Three shafts in a toy's clockwork each carry a small pinion and a larger gear, which must turn as one. The same pinion serves all three.

Datum: the face of the pinion on which its gear sits.
- Shaft: 2 mm, knurled, pressed in.
- The gear on it: 0.6 mm thick, 4.0 mm bore, 41 teeth.
- The gears that drive it are of module 0.5 and 20 degrees, with a profile shift of -0.3. One has 60 teeth at 18.5 mm centres, and lies 1.3 to 2.3 mm below the datum. The others have 41 teeth at 13.75 mm, 0.55 to 1.15 mm below.
- A spring case lies 3.05 mm below the datum, and a plate 1.3 mm above; the shaft floats 0.2 mm.
- Worst tooth force 30 N, so 105 N mm passes to the gear.
- 300,000 a year.

The centres give 14 teeth. So few would be undercut at 20 degrees, so I shift the profile by +0.3; the drivers' -0.3 keeps the centre distances standard.

The toothed part is 2.7 mm long. It covers every driver, down to 2.3 mm, and still clears the spring case when the shaft floats.

Above the teeth is a knurled spigot, 4.02 mm in diameter, on which the gear is pressed. The 6.05 mm root circle leaves a shoulder 1 mm wide for the gear to sit on. The spigot is then riveted over to a 4.8 mm head, 0.5 mm high. At 105 N mm the joint carries 105/2 = 52 N at its rim. Gear and head take 1.1 mm of the 1.3 mm above, just leaving the float.

Riveting needs a ductile brass, so it is C260, parted from drawn pinion wire with a 2 mm bore.

The part in FreeCAD (millimetres):

```python
"""Pinion. Its gear is pressed on the knurled spigot, which is then riveted over."""

from math import acos, cos, degrees, pi, radians, sin, tan
import FreeCAD as App
import Part
from FreeCAD import Vector


def polar(r, angle):
    return Vector(r * cos(radians(angle)), r * sin(radians(angle)), 0)


STAKE_H = 0.5
TIGHT = 0.02  # every press seat has a knurl that raises it by 0.15; it is drawn plain
MODULE, SHIFT, BACKLASH = 0.5, 0.3, 0.08
PINION_Z = 14
GEAR_T = 0.6
PINION_L = 2.7
SPIGOT_D = 4
SPIGOT_HEAD = 4.8
SHAFT_D = 2


def teeth(count, shift):
    """An involute spur gear of 20 degrees, with a tooth on +x."""
    pitch, pressure = MODULE * count / 2, radians(20)
    base, root, tip = pitch * cos(pressure), pitch + MODULE * (shift - 1.25), pitch + MODULE * (shift + 1)
    thickness = MODULE * (pi / 2 + 2 * shift * tan(pressure)) - BACKLASH / 2

    def flank(r, side, turn=0):
        a = acos(min(base / r, 1))
        return polar(r, turn + side * degrees(thickness / 2 / pitch + tan(pressure) - pressure - tan(a) + a))

    middle, step = (root + tip) / 2, 360 / count
    edges = []
    for k in range(count):
        turn = k * step
        following = (k + 1) % count * step
        edges += [
            Part.Arc(flank(root, -1, turn), flank(middle, -1, turn), flank(tip, -1, turn)).toShape(),
            Part.LineSegment(flank(tip, -1, turn), flank(tip, 1, turn)).toShape(),
            Part.Arc(flank(tip, 1, turn), flank(middle, 1, turn), flank(root, 1, turn)).toShape(),
            Part.LineSegment(flank(root, 1, turn), flank(root, -1, following)).toShape(),
        ]
    return Part.Face(Part.Wire(edges))


gear = teeth(PINION_Z, SHIFT).extrude(Vector(0, 0, -PINION_L))
spigot = Part.makeCylinder((SPIGOT_D + TIGHT) / 2, GEAR_T)
head = Part.makeCylinder(SPIGOT_HEAD / 2, STAKE_H, Vector(0, 0, GEAR_T))
shaft = Part.makeCylinder(SHAFT_D / 2, PINION_L + GEAR_T + STAKE_H + 2, Vector(0, 0, -PINION_L - 1))

result = gear.fuse(spigot).fuse(head).cut(shaft)
Part.show(result)
```
